Each folding arm of our spray drone is locked by a cam lever, and this part ties the lever to the fixed half of the hinge. Take the fixed pin as datum. Both pins are 5 mm; the lever's is 36.5 mm away. The fixed pin's ears stand 4.4 mm apart, the lever's slot tapers, from 4.8 mm wide at its pin to 4.6 mm at the part's top edge.

Shut, the part rests on a land 5 mm below the pin line, 14 to 18.5 mm out. The lever's tip lies on it 1 mm above the line, and a catch hooks under it 6 mm below the line, 86 to 88 mm out. Opened by 22°, it must stop on the hinge's top face, 7 mm below the line.

It pulls 2.5 kN with clamping and gust together, outdoors in fertiliser mist. We need 120,000 a year.

Everything this part touches lies in one plane, so a flat blank can do all of it: tie, rest, lever stop, catch nose and opening stop. I blank it from 4 mm stainless 304, which fits the 4.4 mm gap and needs no coating against fertiliser.

The body is 10 mm high at both pins. Beside a 5 mm hole that leaves about 19.4 mm² after the lead-ins, so 2.5 kN gives some 130 MPa, against a yield of about 205.

The web beside each hole is only 2.5 mm, thinner than the sheet, and piercing would bulge it. The holes are therefore drilled and reamed to 5.03 mm.

A nose runs out to 87.5 mm, its top 1 mm above the pin line for the lever and its underside 6 mm below for the catch. A short tail behind the fixed pin meets the hinge at 22°. Tumbling takes the burrs off an edge that fingers touch.

The part in FreeCAD (millimetres):

```python
"""Lock link. The fixed pin is at x = -14, z = 37; the nose points to +x, and the sheet's middle lies on y = 0."""

import math
import FreeCAD as App
import Part
from FreeCAD import Vector

LOCK_Z, LINK_PIN, CAM_PIN, LOCK_PIN_D, LINK_T = 37, -14, 22.5, 5, 4
LEVER_TIP = 74
NOSE_LOW = 31


def outline(corners, y):
    """A closed face at level y through corners (x, z, radius)."""
    points, runs = [Vector(c[0], y, c[1]) for c in corners], []
    for k, p in enumerate(points):
        radius = corners[k][2]
        a = (points[k - 1] - p).normalize()
        b = (points[(k + 1) % len(points)] - p).normalize()
        half = a.getAngle(b) / 2
        back = radius / math.tan(half)
        middle = p + (a + b).normalize() * (radius / math.sin(half) - radius)
        runs.append((p + a * back, middle, p + b * back))
    edges = []
    for run, following in zip(runs, runs[1:] + runs[:1]):
        edges.append(Part.Arc(*run).toShape())
        edges.append(Part.LineSegment(run[-1], following[0]).toShape())
    return Part.Face(Part.Wire(edges))


def reamed(x, z, half, size, fit=0.02):
    """A hole along y through a piece of that half width, with a lead-in at both ends."""
    r, mouth = (size + fit) / 2, (size + 1) / 2
    lead = mouth - r
    section = [
        Vector(x, -half - 1, z),
        Vector(x + mouth, -half - 1, z),
        Vector(x + mouth, -half, z),
        Vector(x + r, -half + lead, z),
        Vector(x + r, half - lead, z),
        Vector(x + mouth, half, z),
        Vector(x + mouth, half + 1, z),
        Vector(x, half + 1, z),
    ]
    face = Part.Face(Part.makePolygon(section + section[:1]))
    return face.revolve(Vector(x, 0, z), Vector(0, 1, 0), 360)


LINK_PLAN = [
    (LINK_PIN - 10, 33.2, 1),
    (LINK_PIN - 4, LOCK_Z - 5, 4),
    (CAM_PIN + 6, LOCK_Z - 5, 4),
    (CAM_PIN + 14, NOSE_LOW, 4),
    (LEVER_TIP - 0.5, NOSE_LOW, 0.6),
    (LEVER_TIP - 0.5, 38, 0.6),
    (CAM_PIN + 14, 38, 4),
    (CAM_PIN + 4, LOCK_Z + 5, 5),
    (LINK_PIN - 4, LOCK_Z + 5, 5),
    (LINK_PIN - 10, 38, 2),
]
LINK_HOLES = [reamed(x, LOCK_Z, LINK_T / 2, LOCK_PIN_D, 0.03) for x in (LINK_PIN, CAM_PIN)]

link = outline(LINK_PLAN, -LINK_T / 2).extrude(Vector(0, LINK_T, 0))
for hole in LINK_HOLES:
    link = link.cut(hole)

result = link
Part.show(result)
```
